Robot links are joined by a ring of screws that sit in a groove round the arm. Please design the cover for that groove: it keeps dirt and coolant off the screw heads and comes off by hand for repairs, without tools.

The groove's floor is a neck 113 mm across. The sixteen button heads lie in flat seats and stay just under that diameter. The seats are 3 mm deep and run out through the neck's free end, which stops 0.5 mm short of the groove's other side. One side of the groove is a fixed shoulder; the other side, 10 mm away, may belong to a housing that turns, and must not be touched. Both sides are 118 mm across. During assembly the cover waits on that 118 mm barrel. Once fitted it may reach 122 mm across.

It does not have to seal against pressure, since an O-ring inside does that. Rooms are at 5 to 40 °C. We need 4,000 a year.

The cover must grip by itself and stretch over a barrel, so it is an endless ring of EPDM, which stands up to water and weather. Oil in the coolant can swell it, so that needs a test. It is compression moulded.

It is moulded 110.5 mm across inside, 2.2 % under the 113 mm neck, and that stretch holds it on. Sliding it over the 118 mm barrel takes about 7 %, which hands can manage. The inside is plain, because the screw heads do not stand out of the neck.

The band is 9.5 mm wide in a 10 mm groove, so when pushed against the fixed shoulder it leaves 0.5 mm to the turning housing. The wall is 3.3 mm. On the neck its outside comes to about 119.6 mm, so it stands some 0.8 mm proud of the barrel all round. Its outer edges are rounded to 0.8 mm.

The band alone would not keep all coolant off the screw heads: it covers them from outside, but coolant and fine dirt can creep through the 0.5 mm gap into the open ends of the seats. A lip there would touch the turning housing. So before the band goes on, the 3 mm deep seats are filled over the heads with neutral-cure silicone, level with the neck; that takes about 4 cm³ a joint.

The rims of the heads reach 0.15 mm past the neck's free end. While the seats are filled, strips of polyethylene 0.3 mm thick lie in the gap, against its other side. The silicone covers the rims but, once cured, does not stick to the strips; only then are they pulled out, and 0.3 mm stays free. Until then the joint must not turn. The silicone must cure, for a day or two, before the band is slid over it, or the band wipes it into the gap. Oil can swell it too, so the test has to show that it does not grow across those 0.3 mm.

For repairs the band comes off by hand. A dab of silicone grease, put in each key socket before the filling, keeps the silicone out of it. A fingernail opens the thin skin over the socket, and the screw, turned with its own key, breaks the rest loose. The seats are then rubbed clean and filled anew.

The part in CadQuery (millimetres):

```python
"""Large seam band."""

import cadquery as cq

RUN_GAP = 0.5  # between parts that turn against each other
BAND_STRETCH = 0.022  # the band is moulded so much under its neck


class LargeSeam:
    outside, width = 118, 10
    neck = 113


def neck_height(seam):
    return seam.width - RUN_GAP


def make_seam_band(seam):  # its inside as moulded, not as stretched; silicone fills the screw seats under it
    inside, outside, top = seam.neck / 2 * (1 - BAND_STRETCH), seam.outside / 2 - 0.4, neck_height(seam)
    return (
        cq.Workplane("XY")
        .circle(outside)
        .circle(inside)
        .extrude(top)
        .edges(cq.selectors.RadiusNthSelector(-1))
        .fillet(0.8)
    )


result = make_seam_band(LargeSeam)
```
